- Floor of the rear cargo hold in an unmanned aircraft; 30 a year.
- Position: x from the centreline, y aft of the nose, in mm.
- It rests on two upright members, each 6 wide, at x ±110, and is glued to them.
- It lies between bulkhead faces at y 1505 and y 1853. Both bulkheads are open from its underside up, across its full width. The hull's sides are more than 250 from the centreline.
- Two cargo rails, 25 wide and 340 long, stand on it at x ±80 with their middles at y 1679. Each is held by two M5 bolts, 125 ahead of and behind its middle.
- The rails carry 150 N at rest, 570 N at 3.8 g.
- Cargo may be wet. Mass matters.

Each rail stands 30 mm inboard of the member that supports it, so the floor bends between them. At 3.8 g a rail brings 285 N × 0.030 m = 8.6 N·m.

I use 6 mm plywood, laser-cut and sealed against wet cargo. The plate is 340 mm wide, 57 beyond each member, and fills the length between the bulkheads less a 0.1 mm gap at each end. The bulkheads are open there, so the glue on the two members alone holds it.

Two 80 mm holes on the centreline save about 40 g. They also make the weakest section: 348 − 160 = 188 mm of wood, or 1,130 mm³, which sees 7.6 MPa. That is low for birch plywood, so the holes can stay.

The four bolt holes are 5.5 mm. At x 80 the nuts underneath have room beside the members.

CAD program (CadQuery, mm):

```python
"""Aft floor."""

import cadquery as cq

SIDES = (1, -1)  # port, starboard
BOND = 0.1
PLY, PLY_THICK, PLY_WEB = 6, 9, 4
CLEAR = {3: 3.4, 4: 4.5, 5: 5.5, 6: 6.6, 8: 9}  # clearance holes
BULKHEADS = [(622, PLY_WEB), (873, PLY_THICK), (1210, PLY_THICK), (1496, PLY_THICK), (1853, PLY_THICK)]  # front face, thickness
FLOOR_HALF, FLOOR_HOLES, FLOOR_HOLE_D = 170, (-90, 90), 80  # holes from the middle of a hold's rails
RAIL_X = 80
RAIL_Y = (890, 1679)
RAIL_BOLTS = (-125, 125)


def bay(k):
    """The room behind a bulkhead."""
    return sum(BULKHEADS[k]) + BOND, BULKHEADS[k + 1][0] - BOND


def hold_floor(front, back, rails):
    return (
        cq.Workplane("XY")
        .moveTo(0, (front + back) / 2)
        .rect(2 * FLOOR_HALF, back - front)
        .extrude(PLY)
        .edges("|Z")
        .fillet(10)
        .faces(">Z")
        .workplane(origin=(0, rails, 0))
        .pushPoints([(side * RAIL_X, y) for side in SIDES for y in RAIL_BOLTS])
        .hole(CLEAR[5])
        .pushPoints([(0, y) for y in FLOOR_HOLES])
        .hole(FLOOR_HOLE_D)
    )


result = hold_floor(*bay(3), RAIL_Y[1])
```
